- Keeps the tall mains parts of a power supply, at up to 390 V, insulated from the earthed steel lid below them.
- Origin: mid-width, front face and underside of the case; x right, y back, z up, in mm.
- Lid: floor surface at z 0.8, lips' inner faces at x ±25.6, inside corner radius 0.8. The lips rise to z 10; the right one is interrupted from y 87 to 95.
- Threaded collars, 3.8 in diameter, stand 1 mm inward from both lips at y 114.5, z 6.
- A fan window in the floor ends at y 52.5. The mains parts lie between y 55.5 and 217.
- Insulation on the case's walls comes down to z 12 and must be overlapped by 5.
- The lid is fitted last, from below, with this piece already in it.
- 100,000 needed yearly.

The steel lips stand beside the mains parts, so covering the floor alone would not do. A channel of 0.25 mm flame-retardant polycarbonate film lies on the floor and goes up both lips. It continues to z 17, 7 mm above the lips, which gives the 5 mm lap over the wall insulation. It also closes the gap in the right lip.

The film is cut flat with a steel-rule die, folded, and glued into the lid before closing. It spans y 55.5 to 217, clear of the fan window.

A 5 mm hole in each side fits over the 3.8 mm collar, with 0.6 mm of play all round. The collars so locate the film lengthwise. Corners have a 1 mm radius.

The model, in CadQuery:

```python
"""Lid liner. On the floor and up both lips; the screws' collars locate it."""

import cadquery as cq

W = 54.5
L = 230
T, R = 0.8, 0.8
INNER = W / 2 - T - 0.05  # outside of the flanges that lie within the side walls
LIP_SCREW = (114.5, 6)
BOARD_Y = (55.5, L)
FILM = 0.25
LINER_R = 1
LINER_Y = (BOARD_Y[0], 217)
LID_LINER_Z = 17
COLLAR_HOLE = 5


def rounded_block(x, bottom, top, r):
    """A block as long as the liner, with its two long bottom edges rounded."""
    return (
        cq.Workplane("XY", origin=(0, LINER_Y[0], bottom))
        .box(2 * x, LINER_Y[1] - LINER_Y[0], top - bottom, centered=(True, False, False))
        .edges("|Y and <Z")
        .fillet(r)
    )


def film_channel(x, web, edge):
    """From its web at one height to its two edges at another."""
    return rounded_block(x, web, edge, R).cut(rounded_block(x - FILM, web + FILM, edge, R - FILM))


def round_corners(film):
    return film.edges("|X and >Z").fillet(LINER_R)


collar_holes = cq.Workplane("YZ").center(*LIP_SCREW).circle(COLLAR_HOLE / 2).extrude(W / 2, both=True)

liner = round_corners(film_channel(INNER - T, T, LID_LINER_Z)).cut(collar_holes)

result = liner
```
